Design the right side wall of a machine hood that covers high-pressure CO2 valves and carries a deck with a steel chamber in it. Coordinates in mm: x right and y rearward from the machine's middle, z from the floor.

- Five cross walls, all 12 thick, end at x = 206 and must be located by this wall: front (outer face y = -370), deck (top z = 927, back to y = -8), a 34° slope, top (z = 1047) and rear (outer face y = 370).
- Two feet join its inner face at x = 204, y = -140 and 330, from z = 812 up. They pass on about 200 N in all.
- A side panel below ends at z = 794.
- At z = 855: a CO2 filter, y = -1 to 66 and 29 high, whose cap unscrews forward by 7 and must come out sideways; and two exhaust fittings, 22 over corners, at y = 204 and 298, which need a socket spanner.
- Four cable mounts inside, for 2.9 tapping screws, at (y, z) = (225, 965), (270, 897), (110, 897), (-40, 897).
- Alcohol splashes; people brush past. 40 a year.

At 40 a year a mould doesn't pay, and the wall is flat, so it is routed from 12 mm polypropylene sheet. Polypropylene stands alcohol and can be hot-air welded to the other walls and the feet.

The outline follows deck, slope and top, and starts at z = 795, 1 mm above the side panel. Inside, a rebate 2 mm deep and 12.25 mm wide runs round the front, upper and rear edges. The cross walls drop into it and stand against its shoulder, so the hood lines itself up for welding.

The filter gets a slot 134 x 42 mm centred on y = 52. Its front end lies 14 mm ahead of the cap, enough to take the cap off its thread and out. Each exhaust has a 42 mm round opening, which leaves 10 mm for a socket round the hexagon.

The outer edges are rounded to 6 mm, except the bottom one. The cable mounts' pilots are 2.2 mm across and 10 mm deep, so none breaks through.

The part in CadQuery (millimetres):

```python
"""Hood right: x = 0 on its inner face, 204 right of the machine's middle; y and z as in the brief."""

import math
import cadquery as cq

PILOT, PILOT_DEPTH = {2.9: 2.2, 4.2: 3.3, 4.8: 3.7}, 10
HOOD_Y = 370
HOOD_T = 12
SKIRT_Z, DECK_Z, TOP_Z = 795, 927, 1047
SLOPE, FOOT_Y = 34, -8
HOOD_EDGE, HOOD_CORNER = 6, 8
REBATE_DEPTH, REBATE_W, REBATE_CORNER = 2, HOOD_T + 0.25, 5.2  # in the sides, to locate the other walls for welding
SLOPE_L = (TOP_Z - DECK_Z) / math.sin(math.radians(SLOPE))
CREST_Y = FOOT_Y + SLOPE_L * math.cos(math.radians(SLOPE))
SERVICE_Z, INLET_Y, COOL_EXHAUST_Y, VENT_EXHAUST_Y = 855, 52, 204, 298
SERVICE_D, INLET_SLOT = 42, 134
RIGHT_MOUNTS = ((225, 965),)
HEATER_MOUNTS = [(y, 897) for y in (270, 110, -40)]  # on the right wall


def hood_rebate():
    """All that lies outside the shoulder on which the front, deck, slope, top and rear bear."""
    end, deck, top, shift = HOOD_Y - REBATE_W, DECK_Z - REBATE_W, TOP_Z - REBATE_W, REBATE_W * math.tan(math.radians(SLOPE / 2))
    return (
        cq.Workplane("YZ")
        .polyline([
            (-HOOD_Y, SKIRT_Z), (-end, SKIRT_Z), (-end, deck), (FOOT_Y + shift, deck), (CREST_Y + shift, top),
            (end, top), (end, SKIRT_Z), (HOOD_Y, SKIRT_Z), (HOOD_Y, TOP_Z), (-HOOD_Y, TOP_Z),
        ])
        .close()
        .extrude(REBATE_DEPTH)
        .edges("|X")
        .edges(cq.selectors.NearestToPointSelector((REBATE_DEPTH / 2, FOOT_Y + shift, deck)))
        .fillet(REBATE_CORNER)
    )


mounts = [*RIGHT_MOUNTS, *HEATER_MOUNTS]

part = (
    cq.Workplane("YZ")
    .polyline([(-HOOD_Y, SKIRT_Z), (HOOD_Y, SKIRT_Z), (HOOD_Y, TOP_Z), (CREST_Y, TOP_Z), (FOOT_Y, DECK_Z), (-HOOD_Y, DECK_Z)])
    .close()
    .extrude(HOOD_T)
    .edges("|X")
    .edges("(>Y or <Y) and (not <Z)")
    .fillet(HOOD_CORNER)
)
part = part.faces(">X").edges("not <Z").fillet(HOOD_EDGE)
part = part.cut(hood_rebate())

pilots = cq.Workplane("YZ").pushPoints(mounts).circle(PILOT[2.9] / 2).extrude(PILOT_DEPTH)
inlet = cq.Workplane("YZ").center(INLET_Y, SERVICE_Z).slot2D(INLET_SLOT, SERVICE_D).extrude(HOOD_T)
exhausts = (
    cq.Workplane("YZ")
    .pushPoints([(COOL_EXHAUST_Y, SERVICE_Z), (VENT_EXHAUST_Y, SERVICE_Z)])
    .circle(SERVICE_D / 2)
    .extrude(HOOD_T)
)

result = part.cut(pilots).cut(inlet).cut(exhausts)
```
